- Completes a 12 L hydraulic oil tank, together with a folded trough that forms its front, bottom and back.
- Datum: underside of the trough z = 0; x and y from its middle.
- Trough: 438.8 mm long, 184 mm deep over its walls, open at both ends and at the top; its walls end at z = 159. This piece is welded to it, oil-tight.
- On top: threaded bosses, 36 mm outside, for a return filter at (−165, −20) and a breather at (−165, 55). Oil and air pass through both.
- A controller of about 1.5 kg stands on four welded bosses at x = −20 and 160, y = −20 and 60.
- The full tank, 20 kg, hangs by bosses welded to its ends at y = ±63, z = 35.
- Jolts of 3 g; no pressure inside.
- Needed: 60 a year.

The trough leaves three sides open, the top and both ends, so one folded sheet can close them all. I cut it from 2 mm S235 and bend it twice into an inverted U. Two folded pieces make the tank, and no corner has to be closed by three separate plates.

The top's underside lies on the trough's walls at 159 mm, with the ends touching its cut edges. For that I ask the trough's designer to cut its four top corners back 2 mm at 45°: the bends have an inside radius of 2 mm, and square corners would catch in them and hold the top 2 mm off the walls. The weld closes the 0.6 mm that stays open there. The sheet is 190 mm deep, so it stands 3 mm proud of the trough at front and back. The ends also reach 3 mm below the bottom. That step gives a fillet weld its seat along every seam, which is easier to make tight than a flush corner.

The tank hangs by the ends of this same piece. At 3 g four bosses share about 600 N, little for a 2 mm sheet with bosses welded on.

Two 20 mm holes open into the filter's and breather's bosses. The bosses carry the threads, for which the sheet is too thin.

The model, in FreeCAD:

```python
"""Tank lid."""

import FreeCAD as App
import Part
from FreeCAD import Vector

BOX_STAND = 236.4
TANK = (446, 184, 165)


def block(x, y, z0, z1, r):
    """A block from -x to x and -y to y; its two top edges along y have the radius r."""
    box = Part.makeBox(2 * x, 2 * y, z1 - z0, Vector(-x, -y, z0))
    edges = [e for e in box.Edges
             if abs(e.CenterOfMass.z - z1) < 1e-6 and abs(abs(e.CenterOfMass.x) - x) < 1e-6]
    return box.makeFillet(r, edges)


def folded(x, y, z0, z1, t, r):
    """A lid of sheet t thick, with its two sides bent down with the inside radius r."""
    return block(x, y, z0, z1, r + t).cut(block(x - t, y + 1, z0 - 1, z1 - t, r))


TANK_HALF = (BOX_STAND - 3 - 12, TANK[1] / 2)
FILTER_AT = (-165, -20)
BREATHER_AT = (-165, 55)

x, y = TANK_HALF
part = folded(x, y + 3, -3, TANK[2] - 4, 2, 2)
holes = [Part.makeCylinder(20 / 2, 8, Vector(*spot, TANK[2] - 8)) for spot in (FILTER_AT, BREATHER_AT)]
part = part.cut(holes)

result = part.removeSplitter()
Part.show(result)
```
